This link of a bag palletizing robot carries a wrist, whose pivot is parallel to the elbow axis and 1,070 mm from it. Along the elbow axis, from the link's middle plane, a reducer flange seats at +68 mm (250 mm pilot, 24 M10 on 272 mm) and reaches 86 mm inward; its motor (114.3 mm spigot, four M12 on 200 mm) sits opposite. A 40.07 mm wrist shaft is shrunk in between fork cheeks 88 mm apart. On the level wrist, a switch roller's near side stands 48.5 mm straight ahead of the pivot and must be pushed 2 mm once the link passes 18° above or 112° below level. A branch box (four M6, 50 × 114 mm), a conduit holder (two M6, 60 mm apart) and an M8 rubber buffer also ride on it. With the link level, the buffer hangs from a seat 215 mm out, 8 mm above the elbow axis and at +86 mm along it, and meets a lug on the lower arm when the two fold; an 8 mm gauge pin through the lower arm's tab enters the link 170 mm out and 22 mm up. An M10 × 1 plug lets grease into the reducer. The elbow brings 7,800 N·m at peak, and weight loads the shoulder; 300 a year.

Low weight and a closed, stiff section point to a hollow aluminium casting: A356, sand-cast round cores, with 10 mm walls and 1.5° draft. The beam tapers with its load, from 252 mm deep near the elbow to 87 mm at the wrist. Four 40 mm openings underneath support the core and let its sand out. The weakest section is at the opening 775 mm out: 2,150 N·m there gives about 34 MPa, which leaves room for the stress round the hole's edge.

The hub leaves 89 mm for the reducer and a 28 mm floor for the motor. Reducer seat, motor pilot and wrist bore are cut from one side, which keeps the two axes parallel. The nose is 92 mm across and 84 mm wide: 26 mm of metal round the shrink fit and 2 mm free to each cheek. Two cams cast on it get milled ramps for the switch. Raised pads carry the box and the holder.

CAD program (build123d, mm):

```python
"""Forearm."""

import math
from collections import namedtuple
from functools import cache
from build123d import *

FOREARM_LENGTH = 1070
DRAFT, CAST_FILLET, PORT_THREAD = 1.5, 4, 12
LEAD, REAM_LEAD = 1, 0.5  # lead-in chamfers of every seat and of every reamed hole
ZERO_PIN = 8  # each axis is mastered by a gauge pin through two reamed holes, in line with the waist and the wrist at 0, the lower arm upright and 45 degrees between the two arms
PITCH = {3: 0.5, 4: 0.7, 5: 0.8, 6: 1, 8: 1.25, 10: 1.5, 12: 1.75, 16: 2, 20: 2.5}
UP = (0, 0, 1)
DOWN = (0, 0, -1)
LEFT = (0, 1, 0)
RIGHT = (0, -1, 0)
AHEAD = (1, 0, 0)
Motor = namedtuple("Motor", "name square flange length cap spigot circle screw shaft shaft_length key")
MOTOR_FITTINGS = "with thermal protector, 24 V brake and absolute encoder"
BIG_MOTOR = Motor(f"AC servo motor, 180 frame, 400 V 6 kW, 28.5 N m at 2000 rpm, 72 N m peak, 3000 rpm top speed, {MOTOR_FITTINGS}", 176, 18, 180, 20, 114.3, 200, 12, 35, 50, 10)
SPIGOT_DEPTH = 5
Reducer = namedtuple("Reducer", "name ratio carrier body flange nose flange_from flange_to case spur length bore gear case_circle case_screw case_count carrier_circle carrier_screw carrier_angles o_ring play")
CARRIER_GROUPS = [a + 13 * k for a in range(0, 360, 90) for k in range(-2, 3)]
SHOULDER_REDUCER = Reducer("cycloidal reducer 144:1, 4900 N m, 12250 N m to start and stop, 11000 N m tilting and 22000 for a moment, with input gear", 144,
                           240, 280, 325, 8, 43, 66, 88, 78, 137, 62, 30, 302, 10, 24, 210, 12, CARRIER_GROUPS, 172, 0)
ARM_REDUCER = Reducer("cycloidal reducer 139:1, 3700 N m, 9300 N m to start and stop, 7000 N m tilting, with input gear", 139,
                      224, 250, 295, 8, 21, 45, 85, 78, 131, 62, 30, 272, 10, 24, 200, 12, CARRIER_GROUPS, 172, 0)  # between the two arms
SHOULDER_ROOM, ELBOW_ROOM = (reducer.length - reducer.flange_to + 3 for reducer in (SHOULDER_REDUCER, ARM_REDUCER))  # depth of the pockets behind their flanges
LINK_SEAL = (40, 55, 7)
BUFFER = (40, 20, 8)  # diameter, height, stud
ELBOW_Y = 113
FOLD_X, FOLD_Y, FOLD_Z = 215, 86, 8  # the forearm's buffer
ELBOW_ZERO = (170, 22)
FOREARM_WALL = 10
FOREARM_ROWS = [(40, -36, 64, -134, 140, 14), (150, -40, 64, -108, 144, 16), (300, -44, 62, -72, 135, 18), (450, -48, 58, -52, 118, 18), (600, -48, 54, -43, 96, 18),
                (750, -46, 48, -40, 72, 18), (900, -43, 43, -43, 50, 16), (1000, -40, 40, -44, 43, 14), (1065, -39, 39, -42, 42, 14)]
FOREARM_ROOM, FOREARM_PORTS, FOREARM_HOLDERS, FOREARM_PAD_Y = (115, 1015), (330, 775, 880, 985), ((290, 25, 30), (620, 26, 0)), -54
BRANCH_BOX, BRANCH_SCREWS = (70, 100, 58), (50, 114)  # on the first pad: the elbow motor's leads leave the conduit here
HUB_R, HUB_Y, NOSE_R, NOSE_HALF = 150, -60, 46, 42
ELBOW_MOTOR_Y = ELBOW_Y - ARM_REDUCER.flange_to - ELBOW_ROOM - 28
DROOP_RANGE = (-18, 112)  # the forearm's degrees below level; the switch opens just past either end
CAM, CAM_RAMP, CAM_HALF, CAM_LEAD = [(40, -6), (50, -6), (52, 11), (45, 27), (32, 27)], [(47, -8), (47, 0, 10), (57, 22)], 10, 5  # as cast, and its milled ramp, which starts so many degrees early
TIE_HOLE = 9
HOLDER_SCREW = 30
Cut = namedtuple("Cut", "kind places d depth")  # kind: seat, recess, hole, sink, ream, tap (blind), thread (through), plug (fine, through) or port (fine, at a long hole's mouth); a place is the mouth, with Z out of the metal


def facing(way, x=0, y=0, z=0):
    """A place whose Z axis points that way."""
    return Location(Plane((x, y, z), x_dir=LEFT if way[0] else AHEAD, z_dir=way))


def circle_of(place, d, count, start=0):
    """Places on a pitch circle; count may be a list of angles."""
    angles = [start + 360 * k / count for k in range(count)] if isinstance(count, int) else count
    return [place * Pos(*polar(d / 2, a)) for a in angles]


def grid_of(place, across, along):
    return [place * Pos(i * across / 2, j * along / 2) for i in (-1, 1) for j in (-1, 1)]


def lifted(places, z):
    return [p * Pos(0, 0, z) for p in places]


def polar(r, angle):
    return r * math.cos(math.radians(angle)), r * math.sin(math.radians(angle))


def swung(x, y, angle):
    c, s = polar(1, angle)
    return x * c - y * s, x * s + y * c


def outline(corners):
    """A face in XY through corners (x, y) or (x, y, radius)."""
    if sum(a[0] * b[1] - a[1] * b[0] for a, b in zip(corners, [*corners[1:], corners[0]])) < 0:
        corners = corners[::-1]
    points, runs, edges = [Vector(*c[:2]) for c in corners], [], []
    for k, (corner, p) in enumerate(zip(corners, points)):
        a, b = (points[k - 1] - p).normalized(), (points[(k + 1) % len(points)] - p).normalized()
        half, r = math.radians(a.get_angle(b)) / 2, corner[2] if len(corner) > 2 else 0
        runs.append((p + a * r / math.tan(half), p + (a + b).normalized() * r * (1 / math.sin(half) - 1), p + b * r / math.tan(half), r))
    for (start, middle, end, r), following in zip(runs, runs[1:] + runs[:1]):
        edges += [Edge.make_three_point_arc(start, middle, end)] if r else []
        edges += [Edge.make_line(end, following[0])] if (following[0] - end).length > 1e-6 else []
    return Face(Wire(edges))


def oblong(x0, x1, y0, y1, r=0):
    return [(x0, y0, r), (x1, y0, r), (x1, y1, r), (x0, y1, r)]


def centred(across, along, r=0):
    return oblong(-across / 2, across / 2, -along / 2, along / 2, r)


def revolved(profile, place=Location()):
    """A solid of revolution about the place's Z axis, from corners (r, z) or (r, z, radius)."""
    return Solid.revolve(Plane.XZ * outline(profile), 360, Axis.Z).moved(place)


def drum(d, z0, z1, place=Location(), edge=0, bore=0):
    """A cylinder or ring along the place's Z axis, with rounded outer edges."""
    return revolved([(bore / 2, z0), (d / 2, z0, edge), (d / 2, z1, edge), (bore / 2, z1)], place)


def boss(r, y0, y1, x=0, z=0, edge=3, parting=None, draft=DRAFT):
    """A round cast boss along Y, drafted away from the parting."""
    widest = min(max(y0 if parting is None else parting, y0), y1)
    lean = math.tan(math.radians(draft))
    crown = [(r, widest)] if y0 + 2 * edge < widest < y1 - 2 * edge else []
    return revolved([(0, y0), (r - lean * (widest - y0), y0, edge), *crown, (r - lean * (y1 - widest), y1, edge), (0, y1)], facing(LEFT, x, 0, z))


def slab(shape, low, high, edge=0, parting=None, plane=Plane.XY):
    """An outline drawn out from low to high, with rounded rims, and drafted if it has a parting."""
    face = outline(shape) if isinstance(shape, list) else shape
    with BuildPart() as part:
        if parting is None:
            extrude(face.moved(Pos(0, 0, low)), high - low, dir=UP)
        else:
            for side, reach in ((face, high - parting), (-face, parting - low)):
                if reach:
                    extrude(side.moved(Pos(0, 0, parting)), reach, taper=DRAFT)
        if edge:
            levels = part.edges().group_by(Axis.Z)
            fillet([e for level, z in ((levels[0], low), (levels[-1], high)) if z != parting for e in level], edge)
    return part.part.moved(Location(plane))


def wall(shape, y0, y1, edge=0, parting=None):
    """A slab along Y, from an outline in (x, z)."""
    return slab(shape, -y1, -y0, edge, None if parting is None else -parting, Plane.XZ)


def row_at(rows, x):
    """The section at x, on curves that pass through the rows and never overshoot them."""
    rates = [[(v - u) / (b[0] - a[0]) for u, v in zip(a, b)] for a, b in zip(rows, rows[1:])]
    slopes = [rates[0], *([2 * p * q / (p + q) if p * q > 0 else 0 for p, q in zip(a, b)] for a, b in zip(rates, rates[1:])), rates[-1]]
    k = max(i for i in range(len(rows) - 1) if rows[i][0] <= x or i == 0)
    h = rows[k + 1][0] - rows[k][0]
    t = (x - rows[k][0]) / h
    return [(1 + 2 * t) * (1 - t) ** 2 * a + t * (1 - t) ** 2 * h * p + t * t * (3 - 2 * t) * b + t * t * (t - 1) * h * q for a, b, p, q in zip(rows[k], rows[k + 1], slopes[k], slopes[k + 1])]


def beam(rows, parting, thickness=0, span=None, count=30):
    """A cast beam lofted through its rows, drafted both ways from the parting; with a thickness, the room inside it."""
    start, end = span or (rows[0][0], rows[-1][0])
    lean, wires = math.tan(math.radians(DRAFT)), []
    for k in range(count):
        x, y0, y1, z0, z1, r = row_at(rows, start + (end - start) * k / (count - 1))
        y0, y1, z0, z1, r = y0 + thickness, y1 - thickness, z0 + thickness, z1 - thickness, max(r - thickness, 6)
        a, b = lean * (parting - y0), lean * (y1 - parting)
        crown = [[(parting, z0)], [(parting, z1)]] if not thickness else [[], []]
        wires.append(Plane.YZ.offset(x) * outline([(y0, z0 + a, r), *crown[0], (y1, z0 + b, r), (y1, z1 - b, r), *crown[1], (y0, z1 - a, r)]).outer_wire())
    return Solid.make_loft(wires)


def cutter(kind, d, depth):
    """What one hole takes away. A tapped hole is drilled three pitches deeper than its thread."""
    if kind == "tap":
        pitch = PITCH[d]
        return revolved([(0, 0), (d / 2, 0), (d / 2, -depth), ((d - pitch) / 2, -depth), ((d - pitch) / 2, -depth - 3 * pitch), (0, -depth - 3 * pitch)])
    if kind == "port":
        return revolved([(0, 0), (d / 2, 0), (d / 2, -PORT_THREAD), ((d - 1) / 2, -PORT_THREAD), ((d - 1) / 2, -depth), (0, -depth)])
    if kind in ("seat", "ream"):
        lead = LEAD if kind == "seat" else REAM_LEAD
        return revolved([(0, 0), (d / 2 + lead, 0), (d / 2, -lead), (d / 2, -depth), (0, -depth)])
    return drum(d, -depth, 0)


def machine(cuts):
    """Cuts seats and holes into the part that is being built."""
    for cut in cuts:
        tool = cutter(cut.kind, cut.d, cut.depth)
        add([tool.moved(place) for place in cut.places], mode=Mode.SUBTRACT, clean=False)


def blend(r=CAST_FILLET):
    """Rounds the inside corners that the last feature made."""
    fillet(edges(Select.NEW), r)


def case_ring(reducer, place):
    return circle_of(place, reducer.case_circle, reducer.case_count, 180 / reducer.case_count)


def case_cuts(reducer, place):
    """The pilot and tapped ring that take a reducer's case."""
    return [Cut("seat", [place], reducer.body + reducer.play, reducer.case - reducer.flange_to + 2), Cut("tap", case_ring(reducer, place), reducer.case_screw, 2 * reducer.case_screw + 4)]


def reducer_room(reducer, place, depth):
    """The pocket, as cast, that a reducer reaches into; the shoulder's steps in behind the case."""
    r, lean, ledge = reducer.body / 2 - 3, math.tan(math.radians(DRAFT)), reducer.case - reducer.flange_to + 2
    inner = reducer.carrier / 2 + 1 if reducer is SHOULDER_REDUCER else r
    shelf = [(r - ledge * lean, -ledge), (inner - ledge * lean, -ledge)] if inner < r else []
    return revolved([(0, 1), (r, 1), *shelf, (inner - depth * lean, -depth, 5), (0, -depth)], place)


def motor_ring(motor, place):
    return circle_of(place, motor.circle, 4, 45)


def motor_cuts(motor, place, depth=SPIGOT_DEPTH + 1, tapped=21):
    """The pilot and tapped ring that take a motor. In line with a reducer, the pilot runs through, and both are cut from one side."""
    return [Cut("seat", [place], motor.spigot, depth), Cut("tap", motor_ring(motor, place), motor.screw, tapped)]


def holder_screws(place):
    return [place * Pos(0, side * HOLDER_SCREW) for side in (-1, 1)]


def holder_cuts(places):
    return [Cut("tap", [p for place in places for p in holder_screws(place)], 6, 10)]


CORED_PILOT = 54
FOLD_BUFFER = facing(DOWN, FOLD_X, FOLD_Y, FOLD_Z)
HUB_SEAT, ELBOW_MOTOR_FACE = facing(LEFT, y=ELBOW_Y - ARM_REDUCER.flange_to), facing(RIGHT, y=ELBOW_MOTOR_Y)
NOSE = facing(LEFT, FOREARM_LENGTH, NOSE_HALF)
BRANCH_PLACE, FOREARM_HOLDER = (facing(RIGHT, x, FOREARM_PAD_Y, z) * Rot(0, 0, -slope) for x, z, slope in FOREARM_HOLDERS)
FOREARM_PLUG = facing(RIGHT, -106, ELBOW_MOTOR_Y + 6)
FOREARM_TIE_HOLES = [facing(way, x, row_at(FOREARM_ROWS, x)[side], z) for way, side in ((RIGHT, 1), (LEFT, 2)) for x, z in ((195, 105), (195, -60), (960, 0))]
FOREARM_CUTS = [*case_cuts(ARM_REDUCER, HUB_SEAT), *motor_cuts(BIG_MOTOR, ELBOW_MOTOR_FACE, HUB_SEAT.position.Y - ELBOW_ROOM - ELBOW_MOTOR_Y, 18), Cut("seat", [NOSE], LINK_SEAL[0], 2 * NOSE_HALF),
                *holder_cuts([FOREARM_HOLDER]), Cut("tap", grid_of(BRANCH_PLACE, *BRANCH_SCREWS), 6, 10), Cut("tap", [FOLD_BUFFER], BUFFER[2], 16), Cut("plug", [FOREARM_PLUG], 10, 23), Cut("hole", lifted(FOREARM_TIE_HOLES, 1), TIE_HOLE, FOREARM_WALL + 3),
                Cut("thread", [facing(LEFT, x, row_at(FOREARM_ROWS, x)[2] + 0.2, -10) for x in (840, 885)], 10, FOREARM_WALL + 1),
                Cut("ream", [facing(LEFT, ELBOW_ZERO[0], FOLD_Y + 20, ELBOW_ZERO[1])], ZERO_PIN, 14)]


def on_nose(corners):
    """A cam's corners (outward, onward) at either end of the forearm's range, as (x, z)."""
    turned_to = [[(*swung(out, side * along, end - side * CAM_LEAD), *r) for out, along, *r in corners] for end, side in zip(DROOP_RANGE, (-1, 1))]
    return [[(FOREARM_LENGTH + x, *rest) for x, *rest in cam] for cam in turned_to]


@cache
def forearm_outside():
    with BuildPart() as part:
        add(beam(FOREARM_ROWS, 0))
        add(boss(HUB_R, HUB_Y, HUB_SEAT.position.Y, edge=3, parting=0))
        blend()
        add(boss(NOSE_R, -NOSE_HALF, NOSE_HALF, FOREARM_LENGTH, edge=2, parting=0))
        add([wall(cam, -CAM_HALF, CAM_HALF, parting=0) for cam in on_nose(CAM)])
        add(reducer_room(ARM_REDUCER, HUB_SEAT, ELBOW_ROOM), mode=Mode.SUBTRACT)
        add(revolved([(0, HUB_Y - 9), (136, HUB_Y - 9), (132, ELBOW_MOTOR_Y + 6, 5), (0, ELBOW_MOTOR_Y + 6)], facing(LEFT)), mode=Mode.SUBTRACT)
        add(slab(centred(BIG_MOTOR.square, BIG_MOTOR.square, 18), -10, 0).moved(ELBOW_MOTOR_FACE))
        add(drum(2 * CORED_PILOT, HUB_Y, HUB_SEAT.position.Y, facing(LEFT)), mode=Mode.SUBTRACT)
        add(wall(oblong(ELBOW_ZERO[0] - 12, FOLD_X + 30, FOLD_Z, FOLD_Z + 28, 4), 56, FOLD_Y + 20, 3))
        blend()
        add(slab([(56, FOLD_Z + 20), (FOLD_Y + 20, FOLD_Z + 20, 2), (56, FOLD_Z + 66)], FOLD_X - 6, FOLD_X + 6, plane=Plane.YZ))  # gusset of the buffer's lug
        for place, size in ((BRANCH_PLACE, (BRANCH_BOX[0] + 8, BRANCH_SCREWS[1] + 22)), (FOREARM_HOLDER, (44, 88))):
            add(slab(centred(*size, 8), -14, 0, 2, -14).moved(place))
    return part.part


@cache
def forearm_room():
    with BuildPart() as part:
        add(beam(FOREARM_ROWS, 0, FOREARM_WALL, FOREARM_ROOM, 20))
        add(drum(2 * HUB_R - 8, HUB_Y, HUB_SEAT.position.Y, facing(LEFT)), mode=Mode.SUBTRACT)
        for x in FOREARM_PORTS:  # openings in the underside
            add(drum(40, row_at(FOREARM_ROWS, x)[3] - 40, 0, Pos(x, 0)))
    return part.part


with BuildPart() as part:
    add(forearm_outside())
    add(forearm_room(), mode=Mode.SUBTRACT)
    add([wall(ramp, -CAM_HALF, CAM_HALF) for ramp in on_nose([*CAM_RAMP, (CAM_RAMP[-1][0], CAM_RAMP[0][1])])], mode=Mode.SUBTRACT)
    machine(FOREARM_CUTS)

result = part.part
```
